The lever that locks a camera under a drone ends in a bare metal tip. Crews need something to get hold of with gloves on, and must see from a few steps away whether the lever is shut.

Datum: the M3 thread in the tip, where it meets the lever's lower face. The tip is 11 mm high and 6 wide; its rounded end is 8 mm beyond the thread, and further back the lever curves toward the camera's clamp ring. When shut, the ring's 55 mm outside lies 5 mm from the tip's centreline, so nothing may be thicker on that side. Below the lever there is 10 mm of room. A thumb opens it with about 30 N, sideways. Outdoors, 60 a year.

The grip is a cup, 22 x 10 x 12 mm, that slips over the tip from below and is held by one M3 screw through its 2 mm floor. Its pocket is a straight slot round the tip with 0.25 mm of room, so it can't turn on the screw. At 10 mm wide it just meets the ring when the lever is shut, with walls of 1.75 mm beside the tip.

A tab for the thumb hangs 7 mm below the floor, 5 x 6 mm in section with corners of 2 mm radius. 30 N at its end bends it to about 9 MPa, which nylon stands easily. Outer edges are rounded for the hand.

Milling would take one set-up for the pocket and another for the tab, and 60 a year don't justify a mould, so it is sintered in PA12, open side up. I make it red, so that its position can be seen.

The part in build123d (millimetres):

```python
"""Catch grip. Cups the lever's tip; the origin lies where the tip rests on its floor."""

import math
from build123d import *

CLEAR = {2: 2.2, 3: 3.4, 4: 4.5, 6: 6.6}
RING_D = 55
RING_EAR_Y = 7
CAM_AT = (-36, -16)
CAM_LIFT = 1
PAST_CENTRE = 15
CAM_WASHER_T = 1
CAM_R = -CAM_AT[1] - RING_EAR_Y - CAM_WASHER_T - CAM_LIFT * math.cos(math.radians(PAST_CENTRE))
GRIP_X = -2
GRIP = (22, 10, 12)
GRIP_FLOOR = 2
LEVER_TIP_W = 6
GRIP_TAB = (5, 6, 7)
GRIP_Y = -(RING_D + GRIP[1]) / 2


def polar(r, angle):
    return r * math.cos(math.radians(angle)), r * math.sin(math.radians(angle))


def outline(*corners):
    """A face through (x, y) or (x, y, radius) corners."""
    points, ends = [Vector(*c[:2]) for c in corners], []
    for k, corner in enumerate(corners):
        p, r = points[k], corner[2] if len(corner) > 2 else 0
        a, b = (points[k - 1] - p).normalized(), (points[(k + 1) % len(points)] - p).normalized()
        half = math.radians(a.get_angle(b)) / 2
        ends.append((p + a * (r / math.tan(half)), p + (a + b).normalized() * (r / math.sin(half) - r), p + b * (r / math.tan(half))) if r else (p, None, p))
    edges = []
    for (first, middle, last), following in zip(ends, ends[1:] + ends[:1]):
        edges += [Edge.make_three_point_arc(first, middle, last)] if middle is not None else []
        edges.append(Edge.make_line(last, following[0]))
    return Face(Wire(edges))


def belt(*wheels):
    """The face inside a belt that runs anticlockwise round circles (x, y, r); it passes behind those with a negative r."""
    spans = []
    for (x0, y0, r0), (x1, y1, r1) in zip(wheels, wheels[1:] + wheels[:1]):
        turn = math.degrees(math.atan2(y1 - y0, x1 - x0) - math.acos((r0 - r1) / math.hypot(x1 - x0, y1 - y0)))
        spans.append((Vector(x0, y0) + Vector(*polar(r0, turn)), Vector(x1, y1) + Vector(*polar(r1, turn))))
    edges = []
    for (start, end), following in zip(spans, spans[1:] + spans[:1]):
        edges += [Edge.make_line(start, end), Edge.make_tangent_arc(end, (end - start).normalized(), following[0])]
    return Face(Wire(edges))


def spun(*corners):
    """A turned solid about z, from (radius, z) corners."""
    return Solid.revolve(Plane.XZ * outline(*corners), 360, Axis.Z)


def bored(d, deep, lead_in=0):
    """Cuts a flat-bottomed or through hole down from each active location."""
    mouth = [(d / 2, -lead_in), (d / 2 + lead_in, 0)] if lead_in else [(d / 2, 0)]
    add(spun((0, 0), (0, -deep), (d / 2, -deep), *mouth), mode=Mode.SUBTRACT)


def lever_plan(grow=0):
    tip_x, tip_y, tip = GRIP_X - CAM_AT[0], GRIP_Y - CAM_AT[1], LEVER_TIP_W / 2 + grow
    return belt((*polar(CAM_LIFT, 90 + PAST_CENTRE), CAM_R + grow), (20, tip_y + 9, 9 + tip), (tip_x + 5, tip_y, tip), (21, tip_y + 13, tip - 13))


with BuildPart() as grip:
    with BuildSketch(Plane.XY.offset(-GRIP_FLOOR)):
        RectangleRounded(*GRIP[:2], 3)
    extrude(amount=GRIP[2])
    fillet(grip.faces().sort_by(Axis.Z)[0].edges(), 1.5)
    # A tab for the thumb
    with BuildSketch(Plane.XY.offset(-GRIP_FLOOR)):
        with Locations((2 - (GRIP[0] - GRIP_TAB[0]) / 2, 0)):
            RectangleRounded(*GRIP_TAB[:2], 2)
    extrude(amount=-GRIP_TAB[2])
    fillet(grip.faces().sort_by(Axis.Z)[0].edges(), 1.5)
    with BuildSketch():
        with Locations((CAM_AT[0] - GRIP_X, CAM_AT[1] - GRIP_Y)):
            add(lever_plan(0.25))
    extrude(amount=GRIP[2], mode=Mode.SUBTRACT)
    bored(CLEAR[3], GRIP_FLOOR)

result = grip.part
```
